A driverless truck's navigation lidar must look out level, or it loses its landmarks at a distance. This part carries the lidar on top of three posts.

Positions count from the lidar's axis, to the right and to the rear, in mm.

- The posts have M5 threads, 10 mm deep, at (±52, 24) and (0, 58).
- The lidar weighs 0.5 kg and has a 76 mm square foot. Its M5 threads, 10 mm deep, are at (±25, −12) and open downward.
- It must be levelled to 0.25° on the finished truck, with the lidar in place.
- A camera bracket begins 44 mm in front of the axis. The housing leaves 120 mm to each side.
- The truck shakes on floor joints; indoor air.
- 200 a year.

Three posts always define a plane, so the plate never rocks and can be levelled by thin shims on the posts. A 0.1 mm shim at the rear post tilts it by 0.17°, since that post stands 34 mm behind the others, and this is fine enough for 0.25°.

The shape follows from reaching the screws. All three post screws lie outside the lidar's 76 mm foot, so they can be loosened with the lidar in place. The plate is 128 mm wide at the front pair and runs to a narrow tongue at the rear post. In front it ends 30 mm from the axis, 14 mm short of the camera's bracket.

It is laser-cut from 4.76 mm S235 and zinc-plated. That is stiff for half a kilogram, and M5 x 12 screws reach 7 mm into lidar and posts without bottoming. All five holes are plain 5.5 mm clearance holes.

The part in CadQuery (millimetres):

```python
"""Levelling plate. The lidar's axis stands at x = 0, y = -124; y points to the rear, and the underside lies at z = 0."""

import cadquery as cq

T5 = 4.76
CLEAR = {3: 3.4, 4: 4.5, 5: 5.5, 6: 6.6, 8: 9, 10: 11, 12: 13.5, 14: 15.5, 16: 17.5}
LIDAR_Y = -124
LIDAR_POSTS, LIDAR_SCREWS = [(-52, -100), (52, -100), (0, -66)], [(x, LIDAR_Y - 12) for x in (-25, 25)]


def mirrored(half):
    """A whole outline from its right half."""
    return half + [(-x, y) for x, y in reversed(half)]


result = (
    cq.Workplane("XY")
    .polyline(mirrored([(40, LIDAR_Y - 30), (64, -104), (64, -88), (10, -56)]))
    .close()
    .extrude(T5)
    .edges("|Z").edges("not <Y").fillet(8)
    .edges("|Z").edges("<Y").fillet(6)
    .faces(">Z").workplane(origin=(0, 0, 0))
    .pushPoints(LIDAR_POSTS + LIDAR_SCREWS)
    .hole(CLEAR[5])
)
```
